Behind a robot's motor sits an open encoder that needs a lid against water jets and knocks, 10,000 a year. Depths are behind the joint face, and the rest is from the shaft axis. The circuit board is 39 mm across, and its plug reaches 18.9 mm deep. A ring on the encoder's base, 40.6 mm across, stands 3.2 mm into the lid. Four sunk M2.5 screws at ±17.5 mm across and ±19.5 mm up, put in from behind, draw the lid onto 0.8 mm collars beside a flat gasket. A flat top 32 mm above the axis carries two things, both 10 mm deep. A connector with an M8 x 0.75 thread and a 13 mm flange stands 9 mm to one side. A capacitor 6.3 mm across stands 10 mm to the other, under a sealed cap 18 mm square with four M2 screws on a 13.4 mm square. Leads from both must loop down to the board.

Threads for a connector, a flat sealing top and a deep hollow in one small part suit a die casting in A380. Only the top is faced, and the holes are finished.

The hollow is 41 mm round for the board and the base's ring, which it clears by 0.2 mm all round, and 19.6 mm deep, which clears the plug by 0.7 mm. Above it a loft gives the leads room to loop. The back wall is 2.5 mm and the roof 3 mm thick.

The sides are scalloped in to 14 mm from the middle at the four screws, so a driver reaches the sunk heads straight from behind while the flange there is only 3.5 mm thick. Above the upper pair the body widens again to 40 mm, to carry the connector and the cap.

The cap's M2 holes are deeper than the roof. The outer two end in the thick side wall, and a rib under the roof keeps the inner two blind, so no water follows a screw. Draft of 1° outside and 1.5° inside lets the casting leave the die.

CAD program (CadQuery, mm):

```python
"""Encoder cover."""

from math import radians, sin, tan
import cadquery as cq

STOCK = 0.5  # left on cast faces that are machined
CLEAR = {2: 2.4, 2.5: 2.9, 3: 3.4, 4: 4.5, 6: 6.6, 8: 9}  # ISO 273 medium
SINK_D = {2.5: 5.7, 3: 6.8}  # for ISO 10642
PITCH = {2: 0.4, 2.5: 0.45, 3: 0.5, 4: 0.7, 6: 1, 8: 1.25}
SMALL_TAP = 5  # thread depth of the cap's M2 holes
BASE_SPIGOT_D = 41
COVER_HALF, COVER_TOP, COVER_TOP_HALF, COVER_L, COVER_FLANGE, COVER_LIP = 23, 32, 20, 22.1, 3.5, 0.5
SCALLOP_X, SCALLOP_FLOOR, SCALLOP_ROOF, EAVE = 14, 16, 22.6, 26
COVER_SCREW = (17.5, 19.5)
COVER_WALL = 2.5
ROOF = 3
DOME_X, PORT_X, PORT_AT = -10, 9, 10
ROOF_RIB = (4.4, 4.2)  # keeps the holes of the dome's inner screws blind
DOME_PITCH = 13.4
PORT_THREAD = 8
CELL_HOLE = 6.5


def mirrored(half):
    """A whole outline from its right half, given from bottom to top."""
    return half + [(-x, y, *r) for x, y, *r in reversed(half)]


def outline(points):
    """The wire through a list of corners, which are rounded where they have a radius."""
    corners = []
    for before, (x, y, *r), after in zip([points[-1], *points], points, [*points[1:], points[0]]):
        corner = cq.Vector(x, y)
        if r:
            back, on = ((cq.Vector(*p[:2]) - corner).normalized() for p in (before, after))
            half = back.getAngle(on) / 2
            start, end = (corner + way * (r[0] / tan(half)) for way in (back, on))
            middle = corner + (back + on).normalized() * (r[0] / sin(half) - r[0])
            corners.append((start, middle, end))
        else:
            corners.append((corner,))
    last = corners[-1][-1]
    wire = cq.Workplane("XY").moveTo(last.x, last.y)
    for start, *arc in corners:
        wire = wire.lineTo(start.x, start.y)
        if arc:
            wire = wire.threePointArc(*arc)
    return wire.close()


def drafted(shape, depth, angle):
    """An outline drawn down from z = 0, narrowing by the draft angle."""
    return shape.extrude(depth, taper=angle).mirror("XY")


def drill_depth(size, depth):
    """To the full diameter of the drill under a blind thread."""
    return depth + 2 * PITCH[size]


def tapped(size, depth):
    """A blind tapped hole, plain at its major diameter, and the drilled hole under it."""
    core, deep = (size - PITCH[size]) / 2, drill_depth(size, depth)
    profile = [(0, 0), (size / 2, 0), (size / 2, depth), (core, depth), (core, deep), (0, deep + core * tan(radians(20)))]
    return cq.Workplane("XZ").polyline([(r, -z) for r, z in profile]).close().revolve(360, (0, 0), (0, 1)).val()


def on_top(x, y, z):
    """A workplane on an upper face: its z points up and its y to the rear."""
    return cq.Workplane(cq.Plane(origin=(x, y, z), xDir=(1, 0, 0), normal=(0, 1, 0)))


def encoder_outline(top):
    """The outline that the encoder's base, gasket and cover flange share."""
    side, upper = COVER_HALF + COVER_LIP, COVER_TOP_HALF + COVER_LIP
    return mirrored([(side, -side, 5), (side, COVER_SCREW[1], 1.5), (upper, COVER_SCREW[1] + 2.5, 1.5), (upper, top, 1.5)])


def cover_room():
    """The inside of the encoder cover: round for the board, with a loft for the leads."""
    roof, neck, rib = COVER_TOP - ROOF, SCALLOP_X - COVER_WALL, DOME_X + DOME_PITCH / 2
    loft = mirrored([(neck, 0), (neck, EAVE - 2.5, 1), (SCALLOP_X, EAVE - 1, 1.2), (SCALLOP_X, roof, 1.2)])
    notch = [(rib + x, y, r) for x, y, r in mirrored([(ROOF_RIB[0] / 2, roof, 1.2), (ROOF_RIB[0] / 2, roof - ROOF_RIB[1], 1.2)])]
    return cq.Sketch().circle(BASE_SPIGOT_D / 2).face(outline(loft[:4] + notch + loft[4:]).val()).clean()


def encoder_cover_casting():
    top = COVER_TOP + STOCK + 0.1
    body = mirrored([(SCALLOP_X, -COVER_HALF, 1.5), (SCALLOP_X, -SCALLOP_FLOOR, 3.3), (COVER_HALF, -SCALLOP_FLOOR, 1.5), (COVER_HALF, SCALLOP_FLOOR, 1.5),
                     (SCALLOP_X, SCALLOP_FLOOR, 3.3), (SCALLOP_X, SCALLOP_ROOF, 3.2), (COVER_TOP_HALF, EAVE, 1.5), (COVER_TOP_HALF, top, 1.5)])
    room = cq.Workplane("XY").placeSketch(cover_room())
    return (
        drafted(outline(body), COVER_L, 1)
        .faces("<Z").edges().chamfer(0.6)
        .union(drafted(outline(encoder_outline(top)), COVER_FLANGE, 1))
        .cut(drafted(room, COVER_L - COVER_WALL, 1.5))
        .edges().filter(lambda e: abs(e.Center().z - (COVER_WALL - COVER_L)) < 0.1).fillet(0.6)
    )


# the upper face is machined
cover = encoder_cover_casting().cut(
    cq.Workplane("XZ", origin=(0, COVER_TOP, 0)).rect(2 * COVER_TOP, 2 * COVER_TOP).extrude(-COVER_TOP)
)

# the screws are sunk into the outer side of the flange
flange = cq.Workplane(cq.Plane(origin=(0, 0, -COVER_FLANGE), xDir=(1, 0, 0), normal=(0, 0, -1)))
cover = (
    cover.copyWorkplane(flange)
    .rarray(2 * COVER_SCREW[0], 2 * COVER_SCREW[1], 2, 2)
    .cskHole(CLEAR[2.5], SINK_D[2.5], 90)
)

cover = cover.copyWorkplane(on_top(PORT_X, COVER_TOP, -PORT_AT)).pushPoints([(0, 0)]).hole(PORT_THREAD, 5)

dome = on_top(DOME_X, COVER_TOP, -PORT_AT)
dome_screw = tapped(2, SMALL_TAP)
cover = cover.copyWorkplane(dome).pushPoints([(0, 0)]).hole(CELL_HOLE, 5)
cover = (
    cover.copyWorkplane(dome)
    .rarray(DOME_PITCH, DOME_PITCH, 2, 2)
    .cutEach(lambda loc: dome_screw.moved(loc), True)
)

result = cover
```
